- The rotating core of an encoder with 131,072 steps a turn: joins its bearings and glass disc to a motor shaft, up to 3,000 rpm.
- Datum: the shaft's shoulder, 20 mm across; z backwards.
- Shaft: 9.98 mm ground up to z 23, then M8 thread to z 34.
- Two bearings, 15 × 24 × 5, at z 2 to 7 and z 9 to 14, glued.
- Glass disc: 39 mm outside, 15 mm bore, 1 mm thick, front face at z 18. It is centred under a microscope and then glued.
- A circuit board with an 18 mm hole stands at z 21 to 22.6.
- At assembly the hub is turned to the motor's poles, from behind the board, and must then stay at that angle.
- Room behind the board: 19 mm across, inside a cap that goes on only after the hub is set and clamped; until then a spanner can reach in from the side. Quantity: 8,000 a year.

Concentricity decides this part, so it is turned: bore and bearing seat in one chucking, the disc's seat from a collet on that seat. Stainless 303 cuts cleanly and does not rust beside the optics.

- **Length:** 27 mm, so it ends 4 mm beyond the ground part of the shaft. A nut on the M8 thread then clamps the hub against the shoulder by friction, at any angle, and needs no key.
- **Bearings:** a 14.98 mm seat leaves room for glue. A shoulder at z 14 locates the rear inner ring.
- **Disc:** a 25 mm flange, 2 mm thick, carries it at z 18. The neck behind is 14.8 mm, so the disc has 0.1 mm each way to be centred.
- **Setting:** two flats, 13 mm across, take up the last 3 mm, behind the board. A spanner turns the hub there and holds it while the nut is tightened.

The model, in FreeCAD:

```python
"""Encoder hub."""

import FreeCAD as App
import Part
from FreeCAD import Vector

LEAD_IN = 0.5
ENCODER_BEARING = (15, 24, 5)
FLEXURE_AT = 126
HUB_AT, HUB_L = FLEXURE_AT, 27
ENCODER_BEARINGS_AT = 128
SPACER_L = 2
DISC_AT = 144
DISC_PLAY = 0.2
HUB_BORE, HUB_FLANGE_D, HUB_FLATS, HUB_FLATS_L, BEARING_BOND = 10, 25, 13, 3, 0.01


def half_section(*points):
    """The face to revolve about z, from corners as radius, z."""
    corners = [Vector(x, 0, z) for x, z in points]
    return Part.Face(Part.makePolygon(corners + corners[:1]))


def encoder_hub_outline():
    """The outside from the front to the back, as radius, z."""
    r, shoulder, disc = ENCODER_BEARING[0] / 2, ENCODER_BEARINGS_AT + 2 * ENCODER_BEARING[2] + SPACER_L - HUB_AT, DISC_AT - HUB_AT
    return [(r - LEAD_IN, 0), (r - BEARING_BOND, LEAD_IN), (r - BEARING_BOND, shoulder), (r + 1.3, shoulder), (r + 1.3, disc - 2), (HUB_FLANGE_D / 2, disc - 2),
            (HUB_FLANGE_D / 2, disc), (r - DISC_PLAY / 2, disc), (r - DISC_PLAY / 2, HUB_L - LEAD_IN), (r - DISC_PLAY / 2 - LEAD_IN, HUB_L)]


r = HUB_BORE / 2
hub = half_section(*encoder_hub_outline(), (r, HUB_L), (r, LEAD_IN), (r + LEAD_IN, 0)).revolve(Vector(0, 0, 0), Vector(0, 0, 1), 360)
# a spanner turns the hub to the rotor's poles by these flats, and holds it while the nut is tightened
for x in (HUB_FLATS / 2, -HUB_FLATS / 2 - HUB_BORE):
    hub = hub.cut(Part.makeBox(HUB_BORE, HUB_FLANGE_D, HUB_FLATS_L, Vector(x, -HUB_FLANGE_D / 2, HUB_L - HUB_FLATS_L)))

result = hub
Part.show(result)
```
